- Keeps a spherical roller bearing on its pivot pin, at either end of a robot's balancing cylinder.
- Datum: end face of the pin, which is flush with the face of the bearing's inner ring.
- Pin: journal 45 mm across, with a clearance hole for an M16 screw through its middle. The screw also holds the pin in its casting; its head is 24 mm across.
- Inner ring: 45 to 57 mm across. Beyond it lies the bearing's seal, which turns relative to the pin and must not be touched. A circlip's lugs reach in to about 67 mm.
- The main pull is across the pin; only small side forces act along it.
- Hosed down daily.
- Two per robot, 1,200 a year.

This is a thick washer: it must reach past the 45 mm journal to catch the inner ring, but stop before the seal. A diameter of 56 would give a lip of 5.5 mm over the ring but leave only 0.5 mm to the ring's edge. The 17.5 hole lets the plate sit 0.75 mm off centre on the M16, so it could reach 0.25 mm over the seal. The plate is therefore 54 across: even off centre, that keeps a lip of 3.75 mm and stays 0.75 mm inside the ring's edge.

Because pin and ring are flush, the screw's clamping force goes straight into the pin's end and hardly bends the plate. It is 12 mm thick and flat on both sides, so it can't be fitted the wrong way round.

I laser-cut it from S235 with a 17.5 hole and zinc-plate it; no machining follows. The soft steel sets one limit. The face under the screw's head can be as small as 23.2 mm across, so it bears on π/4 x (23.2² - 17.5²) = 182 mm², which takes about 89 kN at 490 MPa. The M16 is therefore tightened below that, not to the full strength of a 10.9 screw.

The model, in build123d:

```python
"""Pin retainer."""

from math import radians, tan
from typing import NamedTuple
from build123d import *

CLEAR = {3: 3.4, 4: 4.5, 5: 5.5, 6: 6.6, 8: 9, 10: 11, 12: 13.5, 16: 17.5, 24: 26}
DRILL_POINT = 118
LEAD_IN = 0.6
CENTRE = ((0, 0),)


class Seat(NamedTuple):
    """A round face or bore. The plane is its floor, and metal is taken from depth above it."""
    plane: Plane
    d: float
    depth: float
    inner: float = 0
    mouth: float = 0  # a bore that fits: the height of its chamfered mouth
    spots: list = CENTRE


class Pad(NamedTuple):
    """An oblong face. The plane is its floor, and metal is taken from depth above it."""
    plane: Plane
    length: float
    width: float
    depth: float
    spots: list = CENTRE
    corner: float = 10


RETAINER = 54  # even off centre on its screw, it stays 0.75 inside the edge of the bearing's inner ring
PIN_WASHER = 12
PIN_SCREW = 16


def outline(points):
    """A polygon. A third number on a point rounds that corner."""
    with BuildSketch() as sketch:
        Polygon(*[p[:2] for p in points], align=None)
        for x, y, radius in (p for p in points if len(p) > 2):
            fillet(sketch.vertices().sort_by_distance((x, y))[0], radius)
    return sketch.sketch


def disc(d, spots=CENTRE):
    with BuildSketch() as sketch, Locations(*spots):
        Circle(d / 2)
    return sketch.sketch


def oblong(length, width, radius=0, spots=CENTRE):
    with BuildSketch() as sketch, Locations(*spots):
        RectangleRounded(length, width, radius) if radius else Rectangle(length, width)
    return sketch.sketch


def turn(points, plane=Plane.XY, mode=Mode.ADD):
    """Revolves a profile of (radius, z) about the plane's normal."""
    revolve(Plane(plane.origin, plane.x_dir, -plane.y_dir) * outline(points), Axis(plane.origin, plane.z_dir), mode=mode)


def hole_profile(h):
    core, bottom = h.core / 2, h.core_depth + h.through
    points = [(0, 0.5), (h.sink[0] / 2, 0.5), (h.sink[0] / 2, -h.sink[1]), (h.d / 2, -h.sink[1])] if h.sink[0] else [(0, 0.5), (h.d / 2, 0.5)]
    if h.through:
        return points + [(h.d / 2, -bottom), (0, -bottom)]
    if bottom > h.depth:
        points += [(h.d / 2, -h.depth), (core, -h.depth)]
    return points + [(core, -bottom), (0, -bottom - core / tan(radians(DRILL_POINT / 2)))]


def seat_profile(s):
    a, b, top = s.inner / 2, s.d / 2, s.depth + 0.5
    wall = [(b, s.mouth - LEAD_IN), (b + LEAD_IN, s.mouth), (b + LEAD_IN, top)] if s.mouth else [(b, top)]
    return [(a, 0), (b, 0), *wall, (a, top)]


def cutter(cut):
    """What one hole, seat or pad takes away, about its own origin."""
    with BuildPart() as part:
        if isinstance(cut, Pad):
            extrude(oblong(cut.length, cut.width, cut.corner), cut.depth + 0.5)
        else:
            turn(seat_profile(cut) if isinstance(cut, Seat) else hole_profile(cut))
    return part.part


def machine(*cuts):
    for cut in cuts:
        tool = cutter(cut)
        with Locations(*[cut.plane.location * Pos(x, y) for x, y in cut.spots]):
            add(tool, mode=Mode.SUBTRACT)


def plate(blank, thickness, *cuts):
    with BuildPart() as part:
        extrude(blank, thickness)
        machine(*cuts)
    return part.part


def retainer_blank():
    return disc(RETAINER) - disc(CLEAR[PIN_SCREW])


result = plate(retainer_blank(), PIN_WASHER)
```
